The tilting frame of a stair climber reaches forward under the load, and an actuator pushes its front end. This part closes the frame's top. Datum: the hinge's axis, with distances forward and up.
- Two upright side plates, 6 mm thick and about 50 mm deep, stand 322 mm apart inside.
- At the front is a cross plate from 678 to 686 mm, its top edge 19 mm up.
- At the rear is the mast's foot, its front edge at 112 mm.
- The frame bends upward at the front by about 1.2 kN m at the mast's foot, 2.7 kN m at the actuator's peak, while 13 kN (30 kN) stretches it.
- A thin cover is glued on top.
- 200 a year, from plate of 2, 3, 6, 8 or 10 mm.

With the side plates this part forms a channel, and it is the flange that gets squeezed when the front is pushed up. Strength isn't the question: I get about 23 MPa of compression, and about 50 at the actuator's peak. Buckling is.

A long plate held at both edges buckles near 4 × 190,000 × (t/322)² MPa. For 2 mm that is 29 MPa, less than the 33 MPa which so thin a flange would see in normal work. For 3 mm it is 66 MPa, so 3 mm S355 is enough.

It is a plain laser-cut rectangle, 322 × 571 mm, without holes, so the flange stays whole and the glued cover has a full surface. It butts against the mast's foot and rests on 5 mm of the front plate's edge; the 3 mm left free takes the weld.

The part in build123d (millimetres):

```python
"""Deck. Its underside is z = 0, 19 mm above the hinge's axis; y is measured from that axis, and forward is negative."""

from build123d import *

SHEET = 3
PLATE = 6
WELDED_PLAY = 0.5  # at each side of a welded frame that turns in another
TRACK_X = 215
BEAM_W = 80
KNEE_X = TRACK_X - BEAM_W / 2 - PLATE  # inner face of the chassis' plate beside this frame
HINGE_COLLAR_T = 1.5
FRAME_X = KNEE_X - HINGE_COLLAR_T - WELDED_PLAY
DECK_FRONT = -686
DECK_BACK = -112


def block(x, y, z, mode=Mode.ADD):
    """A box between two values on each axis."""
    with Locations((sum(x) / 2, sum(y) / 2, sum(z) / 2)):
        return Box(abs(x[1] - x[0]), abs(y[1] - y[0]), abs(z[1] - z[0]), mode=mode)


def both(v):
    return -v, v


with BuildPart() as part:
    block(both(FRAME_X - PLATE), (DECK_FRONT + SHEET, DECK_BACK), (0, SHEET))

result = part.part
```
